The top of a disinfection robot's base needs a removable cover that is wiped down daily. The screws that hold it down must not show.

Plan origin at the base's middle, y forward; heights from the floor; mm:

- Lower cover: 360 × 540. Its side lips at 355 carry M4 nuts at x ±169, y −198, −18 and 146. Its front ends at 355, its rear at 354.3.
- Deck top at 485. Lamp tower at y −28: a 194 pilot rises through the deck and is centred by it. The 192 column stands above, and the cover lifts off over it once the tower's 240 cap, lamps and sensors are off.
- Touch screen: glass 178 × 102 at y 170.
- Loudspeaker: 57 diameter, under (18, −187).
- Fan: 80 square, behind the front wall at height 405, four M4 screws on a 71.5 square; at least 1800 mm² of inlet.
- Edges must not hurt a passing hand.
- 200 a year.

A five-sided lid of this size suits one laser-cut blank of 1.5 mm DC01. Walls, lips and edges are folded and the corners welded, dressed and powder coated. Folding gives straight edges, so the deck is eased by a 20 mm bevel at 45 degrees on all four sides.

The screws hide inside. The side walls end in lips 22 mm wide that lie on the lower cover's. Above each of the six screws the bevel has a 16 mm hole. Seen from above it still leaves 10.3 mm clear through the sloping sheet, so a 7.6 mm screw head and its key pass straight down. Plugs close the holes. Front and rear walls have no lips and end at 355.8 mm, just clear of the walls below.

The deck's 195 mm hole has 0.5 mm of play round the pilot and 1.5 mm round the column. The screen's window leaves 0.5 mm on each side. The loudspeaker sounds through 91 holes of 2 mm. Thirteen slots of 40 × 4 mm give the fan 2080 mm².

CAD program (FreeCAD, mm):

```python
"""Upper cover."""

import math
import FreeCAD as App
import Part
from FreeCAD import Vector

WIDTH = 360
LENGTH = 540
SIDE, FRONT = WIDTH / 2, LENGTH / 2
SHEET = 1.5
SHOULDER = 2 * SHEET  # outside radius of the lips' folds
SEAM_GAP = 0.2  # between flanges that meet at a welded corner
SEAM, DECK, BEVEL = 355, 485, 20
BEVEL_R = 3  # inside radius of the deck's folds
SEAM_LINE = 0.8
LIP = 22
PLUG_YS = (-198, -18, 146)
PLUG_HOLE = 16
LID_SCREW_X = 169  # under the plugs
SCREEN, SCREEN_Y = (178, 102), 170
GRILLE_AT, GRILLE_PITCH, GRILLE_HOLE, GRILLE_RINGS = (18, -187), 4.5, 2, 5
FAN_Z = 405
FAN_PITCH = 71.5
INLET_SLOTS, INLET_PITCH, INLET_SLOT = 13, 5.5, (40, 4)  # 2080 mm2 of slots
TOWER_Y = -28
LAMPS = 6
DECK_HOLE = 195
CLEAR = {3: 3.4, 4: 4.5, 5: 5.5, 6: 6.6}  # ISO 273 clearance holes
SIGNS = (-1, 1)


def ring(radius, count=LAMPS, start=0):
    return [(radius * math.cos(math.radians(start + 360 * k / count)), radius * math.sin(math.radians(start + 360 * k / count))) for k in range(count)]


LID_SCREWS = [(s * LID_SCREW_X, y) for s in SIGNS for y in PLUG_YS]
GRILLE = [(0, 0), *(p for k in range(1, GRILLE_RINGS + 1) for p in ring(k * GRILLE_PITCH, 6 * k))]


def rounded(points, radii):
    """The face inside a closed outline, with a radius for each corner; 0 leaves it sharp."""
    corners = []
    for i, (p, r) in enumerate(zip(points, radii)):
        if not r:
            corners.append((p, p, p))
            continue
        a = (p - points[i - 1]).normalize()
        b = (points[(i + 1) % len(points)] - p).normalize()
        half = a.getAngle(b) / 2
        middle = p + (b - a).normalize() * (r / math.cos(half) - r)
        corners.append((p - a * (r * math.tan(half)), middle, p + b * (r * math.tan(half))))
    edges = []
    for i, (start, middle, end) in enumerate(corners):
        edges.append(Part.LineSegment(corners[i - 1][2], start).toShape())
        if radii[i]:
            edges.append(Part.Arc(start, middle, end).toShape())
    return Part.Face(Part.Wire(edges))


def folded(points, radii, t=SHEET):
    """The section of a folded sheet across y, which lies to the left of the line through the points; radii has the inside radius of each fold, all to the left."""
    line = [Vector(x, 0, z) for x, z in points]
    ways = [(b - a).normalize() for a, b in zip(line, line[1:])]
    lefts = [Vector(-w.z, 0, w.x) for w in ways]
    far = [p + (a + b) * (t / (1 + a.dot(b))) for p, a, b in zip(line, lefts[:1] + lefts, lefts + lefts[-1:])]
    outer = [0, *(r + t for r in radii), 0]
    inner = [0, *radii, 0]
    return rounded(line + far[::-1], outer + inner[::-1])


def lid_flanks(reach, along, lip):
    """Deck, two opposite bevels and their walls, mitred at the ends; the section lies across x."""
    wall = SEAM if lip else SEAM + SEAM_LINE
    half = [(reach - lip, wall)] * bool(lip) + [(reach, wall), (reach, DECK - BEVEL), (reach - BEVEL, DECK), (0, DECK)]
    tangent, slope = (BEVEL_R + SHEET) * math.tan(math.radians(22.5)), BEVEL * math.sqrt(2)
    top, low = along - BEVEL - tangent, along - (tangent + SHEET) / math.sqrt(2) - SEAM_GAP

    section = folded(half, [SHEET] * bool(lip) + [BEVEL_R] * 2)
    sheet = section.translated(Vector(0, -along, 0)).extrude(Vector(0, 2 * along, 0))

    down, out = Vector(1, 0, -1).normalize(), Vector(1, 0, 1).normalize()
    corner = Vector(reach - BEVEL, 0, DECK) - out * LENGTH
    edge = [(LENGTH, low), (slope - tangent, low), (tangent, top), (-LENGTH, top)]
    edge += [(u, -v) for u, v in edge[::-1]]
    points = [corner + down * u + Vector(0, v, 0) for u, v in edge]
    mitre = Part.Face(Part.makePolygon(points + points[:1])).extrude(out * (2 * LENGTH))

    # the walls run on to close the corners
    end = along - (SHEET + SEAM_GAP) * bool(lip)
    bottom = wall + SHOULDER * bool(lip)
    side = Part.makeBox(SHEET, 2 * end, DECK - BEVEL - tangent - bottom, Vector(reach - SHEET, -end, bottom))

    flank = sheet.common(mitre).fuse(side).removeSplitter()
    return flank.fuse(flank.mirror(Vector(0, 0, 0), Vector(1, 0, 0))).removeSplitter()


PLUG_PLACES = [(Vector(s * (SIDE - BEVEL / 2), y, DECK - BEVEL / 2), Vector(s, 0, 1).normalize()) for s in SIGNS for y in PLUG_YS]


def make_upper_cover():
    cover = lid_flanks(SIDE, FRONT, LIP)
    cover = cover.fuse(lid_flanks(FRONT, SIDE, 0).rotated(Vector(0, 0, 0), Vector(0, 0, 1), 90)).removeSplitter()

    under = DECK - SHEET
    cuts = [Part.makeCylinder(DECK_HOLE / 2, SHEET, Vector(0, TOWER_Y, under))]
    width, height = SCREEN[0] + 1, SCREEN[1] + 1
    screen = Part.makeBox(width, height, SHEET, Vector(-width / 2, SCREEN_Y - height / 2, under))
    cuts.append(screen.makeFillet(3.5, [e for e in screen.Edges if e.BoundBox.ZLength > SHEET / 2]))
    for x, y in GRILLE:
        cuts.append(Part.makeCylinder(GRILLE_HOLE / 2, SHEET, Vector(GRILLE_AT[0] + x, GRILLE_AT[1] + y, under)))

    # air inlet
    tall, wide = INLET_SLOT
    for k in range(INLET_SLOTS):
        x = (k - (INLET_SLOTS - 1) / 2) * INLET_PITCH
        cuts.append(Part.makeBox(wide, SHEET, tall, Vector(x - wide / 2, FRONT - SHEET, FAN_Z - tall / 2)))
    for i in SIGNS:
        for j in SIGNS:
            place = Vector(i * FAN_PITCH / 2, FRONT, FAN_Z + j * FAN_PITCH / 2)
            cuts.append(Part.makeCylinder(CLEAR[4] / 2, SHEET, place, Vector(0, -1, 0)))

    for place, way in PLUG_PLACES:
        cuts.append(Part.makeCylinder(PLUG_HOLE / 2, 4 * SHEET, place - way * (2 * SHEET), way))
    for x, y in LID_SCREWS:
        cuts.append(Part.makeCylinder(5 / 2, 3 * SHEET, Vector(x, y, SEAM - SHEET)))
    return cover.cut(cuts).removeSplitter()


result = make_upper_cover()
Part.show(result)
```
